Inside a soft gripper, one part must clamp the silicone cup's lip, roof its air chamber and pass air up to the stem. Datum: the underside of the housing's deck, z = 0.

- Lip: bore radius 29, 3 mm thick, may stretch 7%. Its underside must be held at z = −16.4 against roughly 800 N. The part goes in through it.
- Chamber: radius 31. Its floor rests at z = −25.2 and rises about 14 mm at the centre as the fingers close; no sharp edge may touch it.
- Deck: 3 mm thick, with a 19.4 mm central hole, 4.3 mm holes at y = ±16.5 and four 2.9 mm tapping screws at radius 25 on the axes, reaching z = −7.7. Bosses of 13 mm hang 5 mm down at 45°, radius 25.
- Stem above the deck: a 19 × 2 O-ring in a 22.1 mm gland, and holes 2.8 mm deep in line with the 4.3 mm ones, to set its angle.
- −60 to +20 kPa; 3,000 a year.

The chamber's roof must clear a rising membrane, so I make it a 2 mm dome with an underside radius of 42 mm. At 60 kPa its shell stress is 0.06 × 42 / (2 × 2) = 0.6 MPa. It is injection moulded in PA6-GF30, with a polished inside and rounded edges where the silicone may touch.

A flange of radius 30.8 lies under the lip. The cone below it spreads the lip by 6% as the ring is pushed in. Four posts end 16.4 mm above the flange's face, so they meet the deck when the lip is at its height; the screws cannot over-squeeze it. Their holes are blind, so no air reaches a screw.

A 19 mm nipple stands 6 mm into the stem and carries the O-ring. Two 4 mm pegs pass through the deck and 2.5 mm into the stem to set its angle. The moulding gate sits where the 6 mm air hole is drilled.

CAD program (build123d, mm):

```python
"""Retaining ring."""

from functools import cache
from math import cos, hypot, radians, sin, sqrt, tan
from build123d import *

RIM_R = 33
FINGER_L = 39
CUP_H = 13
HOUSING_H = 17
CUP_TOP = FINGER_L + CUP_H
FOOT_Z = CUP_TOP + HOUSING_H
BOLT_R = 25  # circle of the posts, and of the bosses under the deck
BOLT_ANGLES = (45, 135, 225, 315)
DRAFT = 0.6  # degrees, of the nipple, its bore, the pegs and the posts
SQUEEZE = 0.2  # of the lip's thickness, when the posts meet the deck
FIT = 0.15  # play a side between moulded pieces
LEAD_IN = 0.4
ORING_BORE = 19
CUP_WALL = 2
CHAMBER_R = RIM_R - CUP_WALL
LIP_R, LIP_T = 29, 3  # a plain round lip, which stretches 7% to leave its core and 6% to pass the retaining ring
RING_TOP = CUP_TOP - LIP_T * (1 - SQUEEZE)
RING_R, FLANGE_EDGE_R = CHAMBER_R - 0.2, 0.3
SKIRT_R, SKIRT_LEAN = LIP_R - FIT, 0.05
NOSE_H, NOSE_LAND, NOSE_LEAD, NOSE_R = 2.7, 0.7, 35, 1.1  # the cone that spreads the lip as the ring is pushed in
DOME_H, DOME_R, DOME_T = 13, 27.1, 2  # the dome clears the membrane while an item is gripped, and is its stop when the fingers close on nothing
DOME_CROWN_R, DOME_KNUCKLE_R, DOME_LEAN = 42, 8, 0.3
NIPPLE_D, NIPPLE_L, NIPPLE_LEAD = ORING_BORE, 6, 1.2  # centres housing and stem; its length is what stands in the stem
AIR_HOLE_D, AIR_HOLE_SINK = 6, 0.8
KEY_D = 4
KEY_L = 2.5
KEY_R = 16.5
POST_D, POST_HOLE_D, POST_HOLE_DEPTH = 6.4, 2.4, 8.3
POST_ANGLES = (0, 90, 180, 270)
DECK_T = 3
HOUSING_BLEND = 0.8
BOLTS, POSTS = ([(BOLT_R * cos(radians(a)), BOLT_R * sin(radians(a))) for a in angles] for angles in (BOLT_ANGLES, POST_ANGLES))
KEYS = [(0, -KEY_R), (0, KEY_R)]
BASE = (Align.CENTER, Align.CENTER, Align.MIN)


def slope(degrees):
    return tan(radians(degrees))


def radius_of(point):
    return hypot(point.X, point.Y)


def at_height(edges, z):
    """The edges that lie level at height z."""
    return ShapeList(e for e in edges if all(abs((e @ t).Z - z) < 1e-4 for t in (0, 0.3, 0.7, 1)))


def corners_at(sketch, *points):
    """The sketch's corner nearest to each point."""
    return [sketch.vertices().sort_by_distance((*p, 0))[0] for p in points]


def led_hole(d, depth, lead, taper=0):
    """A hole that hangs from z = 0, with a lead-in chamfer at its mouth."""
    with BuildPart() as hole:
        with BuildSketch(Plane.XZ):
            Polygon((0, 0), (0, -depth), (d / 2 - (depth - lead) * slope(taper), -depth), (d / 2, -lead), (d / 2 + lead, 0), align=None)
        revolve(axis=Axis.Z)
    return hole.part


def sharp_edges(part):
    """The edges at which two faces meet at an angle."""
    sides = {}
    for face in part.faces():
        for edge in face.edges():
            sides.setdefault(edge, []).append(face)
    return [e for e, f in sides.items() if len(f) == 2 and f[0].normal_at(e @ 0.5).get_angle(f[1].normal_at(e @ 0.5)) > 5]


def crown_point(r, rise):
    """On the underside of the dome, or on a face that runs parallel to it, rise further up."""
    return r, DOME_H - DOME_CROWN_R + sqrt((DOME_CROWN_R + rise) ** 2 - r ** 2)


def dome_room():
    """Under the dome, with the air hole's sink: crown, knuckle and rounded mouth run into each other without an edge."""
    sink, knuckle, mouth = crown_point(AIR_HOLE_D / 2 + AIR_HOLE_SINK, 0), crown_point(DOME_R - DOME_LEAN, 0), (DOME_R, -NOSE_H)
    top = sink[1] + AIR_HOLE_SINK
    with BuildPart() as room:
        with BuildSketch(Plane.XZ) as section:
            with BuildLine():
                RadiusArc(sink, knuckle, DOME_CROWN_R)
                Polyline(knuckle, mouth, (RING_R, -NOSE_H), (RING_R, -NOSE_H - 1), (0, -NOSE_H - 1), (0, top), (AIR_HOLE_D / 2, top), sink)
            make_face()
            fillet(corners_at(section, knuckle), DOME_KNUCKLE_R)
            fillet(corners_at(section, mouth, sink), NOSE_R)
        revolve(axis=Axis.Z)
    return room.part


@cache
def ring_solid():
    """The retaining ring before its dome is hollowed; its clamping face is z = 0."""
    foot = FOOT_Z - RING_TOP
    deck, top, floor = foot - DECK_T, foot + NIPPLE_L, DOME_H + DOME_T
    shoulder = crown_point(SKIRT_R - SKIRT_LEAN, DOME_T)
    flange = [(RING_R, -NOSE_LAND), (RING_R, 0), (SKIRT_R, 0)]
    nose = (RING_R - (NOSE_H - NOSE_LAND) * slope(NOSE_LEAD), -NOSE_H)
    with BuildPart() as ring:
        with BuildSketch(Plane.XZ) as section:
            with BuildLine():
                TangentArc((0, floor), shoulder, tangent=(1, 0))
                Polyline((0, floor), (0, -NOSE_H), nose, *flange, shoulder)
            make_face()
            fillet(corners_at(section, nose, shoulder), NOSE_R)
            fillet(corners_at(section, *flange), FLANGE_EDGE_R)
        revolve(axis=Axis.Z)
        # nipple, pegs and posts, each with its size where it leaves the housing or meets its deck
        for places, d, size_at, end in (([(0, 0)], NIPPLE_D, foot, top), (KEYS, KEY_D, deck, foot + KEY_L), (POSTS, POST_D, deck, deck)):
            with Locations(*places):
                Cone(d / 2 + size_at * slope(DRAFT), d / 2 + (size_at - end) * slope(DRAFT), end, align=BASE)
        fillet([e for e in sharp_edges(ring.part) if 0 < (e @ 0.5).Z < floor and radius_of(e @ 0.5) < KEY_R + KEY_D], HOUSING_BLEND)
        chamfer(at_height(ring.edges(), foot + KEY_L), LEAD_IN)
        chamfer(at_height(ring.edges(), top), NIPPLE_LEAD * slope(30), NIPPLE_LEAD, reference=ring.faces().sort_by(Axis.Z)[-1])
        with Locations((0, 0, top)):
            add(led_hole(NIPPLE_D - 2 * DOME_T, top - floor, LEAD_IN / 2, DRAFT), mode=Mode.SUBTRACT)
        with Locations(*[(x, y, deck) for x, y in POSTS]):
            add(led_hole(POST_HOLE_D, POST_HOLE_DEPTH, LEAD_IN), mode=Mode.SUBTRACT)
    return ring.part


# The posts' holes are blind, so no air reaches a screw
with BuildPart() as ring:
    add(ring_solid())
    add(dome_room(), mode=Mode.SUBTRACT)
    Hole(AIR_HOLE_D / 2)

result = ring.part
```
